- Keeps disinfectant that runs down a spray funnel from entering the robot's roof beside the funnel's stem.
- The stem is 40 mm and smooth here. It passes through a 41 mm hole in a 3 mm plastic roof.
- One gasket lies on the roof, under the funnel's flange, which is 46 across.
- One lies under the roof, on the end of a steel tube 42 inside and 48 outside.
- With the funnel's nut drawn up, each gap is 1.6.
- The joint is opened now and then for service.
- 400 a year.

Both gaps are the same height and surround the same stem, so one ring can do both jobs. Its bore is 40, which lets the stem centre it. Its outside is 46, flush with the funnel's flange until the nut is drawn up. Rubber keeps its volume and the stem fills the bore, so at 1.6 the edge bulges up to 0.7 past the flange, which does the seal no harm.

Under the roof it bears on the steel tube between 42 and 46. That 2 mm band also spreads the nut's pull, and the plastic roof is held between two layers of rubber instead of against a steel edge.

A 2 mm sheet squeezed to 1.6 gives up a fifth of its thickness, enough to seal a slightly uneven formed roof. EPDM suits water-based disinfectant and springs back when the joint is opened. The ring is flat, so it is simply cut from sheet.

The part in CadQuery (millimetres):

```python
"""Roof gasket."""

import cadquery as cq

GASKET_T = 2
STEM_D = 40
FUNNEL_R0 = 23

inside = STEM_D
outside = 2 * FUNNEL_R0

result = cq.Workplane("XY").circle(outside / 2).circle(inside / 2).extrude(GASKET_T)
```
